This gear passes the drive of a pool cleaner from one shaft to another at about 147 rpm, flooded with pool water that may carry sand. It turns on a 5 mm steel pin, 25.625 mm from a 19-tooth driver and 27.5 mm from a 22-tooth driven gear, both of module 1.25 and 20 degrees, with up to 20 N on the teeth when the drive stalls. The pin is pushed in through a wall. From this wall, the driven gear fills 0.3 to 8.3 mm and the driver 9.75 to 17.75 mm, where a larger wheel on the driver's shaft begins; a post on the pin's line begins at 17.2 mm. Yearly need: 40,000.

Both centre distances call for 22 teeth. The two mates lie side by side along the pin, so the face has to reach both: it is 15.8 mm wide and overlaps the driver by 6.8 mm and the driven gear by 7.5 mm. It ends more than 1 mm short of the larger wheel.

Acetal runs on steel with water as its only lubricant. At 20 N the driver's mesh bears 3 N per millimetre of face, which is light for this module.

So wide a gear, drafted one way, would be visibly conical. The mould therefore parts at mid-width, and the teeth taper by 0.6 degrees toward both ends. Grooves from each side leave a 2.6 mm web between hub and rim, which avoids a thick section that would shrink out of round. The hub stands 0.45 mm proud, so only it rubs on the wall. The 5.2 mm bore opens toward both ends, with a lead-in where the pin enters.

The part in build123d (millimetres):

```python
"""Idler. z runs along the pin from the hub's end by the wall; the wall lies at z = -0.3."""

import math
from build123d import *

RIB = 2.0
DRAFT = 0.6
PLAY = 0.3  # end float of moulded pieces
LEAD = 0.6  # lead-in of bores and seats
CUT = Mode.SUBTRACT
DECK_X = -56.5
MODULE = 1.25
PRESSURE_ANGLE = 20
BACKLASH = 0.25
IDLER_TEETH = 22
BORE_D = 5.2
HUB_R = 4.8
HUB_PROUD = 0.45
IDLER_FACE = 15.8


def slope(length, angle=DRAFT):
    return abs(length) * math.tan(math.radians(angle))


def polar(radius, angle):
    return radius * math.cos(math.radians(angle)), radius * math.sin(math.radians(angle))


GEAR_X = DECK_X + PLAY  # the hub's end by the wall, measured from the cleaner's middle
IDLER_END = GEAR_X + IDLER_FACE + 2 * HUB_PROUD


def outline(corners, inset=0.0):
    """A polygon through corners (u, v) or (u, v, radius), its sides moved in by inset."""
    points = [Vector(*c[:2]) for c in corners]
    sense = math.copysign(1, sum(a.cross(b).Z for a, b in zip(points, points[1:] + points[:1])))
    bends = []
    for k, point in enumerate(points):
        come, go = (point - points[k - 1]).normalized(), (points[(k + 1) % len(points)] - point).normalized()
        turn = math.atan2(come.cross(go).Z, come.dot(go))
        left = Vector(-(come + go).Y, (come + go).X).normalized()
        point = point + left * (sense * inset / math.cos(turn / 2))
        radius = max(corners[k][2] - inset * sense * math.copysign(1, turn), 0.2) if len(corners[k]) > 2 else 0
        reach = radius * abs(math.tan(turn / 2))
        bends.append((point - come * reach, point + left * math.copysign(radius / math.cos(turn / 2) - radius, turn), point + go * reach))
    edges = []
    for bend, following in zip(bends, bends[1:] + bends[:1]):
        if (bend[0] - bend[2]).length > 1e-6:
            edges.append(Edge.make_three_point_arc(*bend))
        edges.append(Edge.make_line(bend[2], following[0]))
    face = Face(Wire(edges))
    return face if sense > 0 else -face


def drawn(plane, face, start, end, draft=0.0):
    """A face drawn out from start to end along the plane's normal; it narrows by draft on the way."""
    solid = Solid.extrude(plane.offset(start) * face, plane.z_dir * (end - start))
    if not draft:
        return solid
    sides = [side for side in solid.faces() if abs(side.normal_at().dot(plane.z_dir)) < 0.5]
    return solid.draft(sides, plane.offset(start), draft * math.copysign(1, end - start))


def rod(plane, at, d, start, end, draft=0.0):
    """A round pin or hole along the plane's normal; it narrows by draft on the way."""
    base = Plane(plane.from_local_coords((*at, start)), plane.x_dir, plane.z_dir * math.copysign(1, end - start))
    if not draft:
        return Solid.make_cylinder(d / 2, abs(end - start), base)
    return Solid.make_cone(d / 2, d / 2 - math.copysign(slope(end - start, abs(draft)), draft), abs(end - start), base)


def lead_in(plane, at, d, mouth, way, size=LEAD):
    """The cone at the mouth of a bore that runs on in the direction way."""
    return rod(plane, at, d + 2 * size, mouth, mouth + way * (size + 0.2), 45)


def turned(corners):
    """A section (r, z) turned about z."""
    return Solid.revolve(Plane.XZ * outline(corners), 360, Axis.Z)


def groove(inner, outer, mouth, floor):
    """The ring that cores a thick wheel out from one side."""
    lean = slope(floor - mouth, 1)
    return turned([(inner, mouth), (outer, mouth), (outer - lean, floor, 0.6), (inner + lean, floor, 0.6)])


def teeth(count, shift=0.0, grow=0.0, addendum=0.9, dedendum=1.2, straight=False, fillet_r=0.0):
    """An involute gear's outline with a tooth on +x; grow thickens it all round, and fillet_r rounds its roots."""
    pitch, pressure = MODULE * count / 2, math.radians(PRESSURE_ANGLE)
    base, root, tip = pitch * math.cos(pressure), pitch + MODULE * (shift - dedendum) + grow, pitch + MODULE * (shift + addendum) + grow
    thickness = MODULE * (math.pi / 2 + 2 * shift * math.tan(pressure)) - BACKLASH / 2 + 2 * grow / math.cos(pressure)

    def half_angle(r):
        roll = math.acos(min(base / r, 1))
        return math.degrees(thickness / (2 * pitch) + math.tan(pressure) - pressure - math.tan(roll) + roll)

    edges, step = [], 360 / count
    for k in range(count):
        rise, fall = ([polar(r, k * step + side * half_angle(r)) for r in (root, (root + tip) / 2, tip)[::-side]] for side in (-1, 1))
        onward = polar(root, (k + 1) * step - half_angle(root))
        if straight:
            edges += [Edge.make_line(a, b) for a, b in ((rise[0], rise[2]), (rise[2], fall[0]), (fall[0], fall[2]), (fall[2], onward))]
        else:
            edges += [Edge.make_three_point_arc(*arc) for arc in (rise, (rise[2], polar(tip, k * step), fall[0]), fall, (fall[2], polar(root, (k + 0.5) * step), onward))]
    face = Face(Wire(edges))
    return face.fillet_2d(fillet_r - grow, [corner for corner in face.vertices() if Vector(corner).length < pitch]) if fillet_r else face


def pin_bore(waist, *mouths):
    """A running bore on a 5 mm pin, drafted from its waist to each mouth."""
    return [rod(Plane.XY, (0, 0), BORE_D, waist, mouth, -DRAFT) for mouth in mouths]


def root_r(count, shift=0.0):
    return MODULE * (count / 2 + shift - 1.2)


end, mid, faces = IDLER_END - GEAR_X, HUB_PROUD + IDLER_FACE / 2, (HUB_PROUD, HUB_PROUD + IDLER_FACE)
with BuildPart() as gear:
    add([drawn(Plane.XY, teeth(IDLER_TEETH), mid, z, DRAFT) for z in faces])
    add(rod(Plane.XY, (0, 0), 2 * HUB_R - 0.4, 0, end))
    for mouth, floor in zip(faces, (mid - 1.3, mid + 1.3)):
        add(groove(HUB_R - 0.2, root_r(IDLER_TEETH) - RIB, mouth, floor), mode=CUT)
    add([*pin_bore(mid, 0, end), lead_in(Plane.XY, (0, 0), BORE_D + 0.2, 0, 1)], mode=CUT)

result = gear.part
```
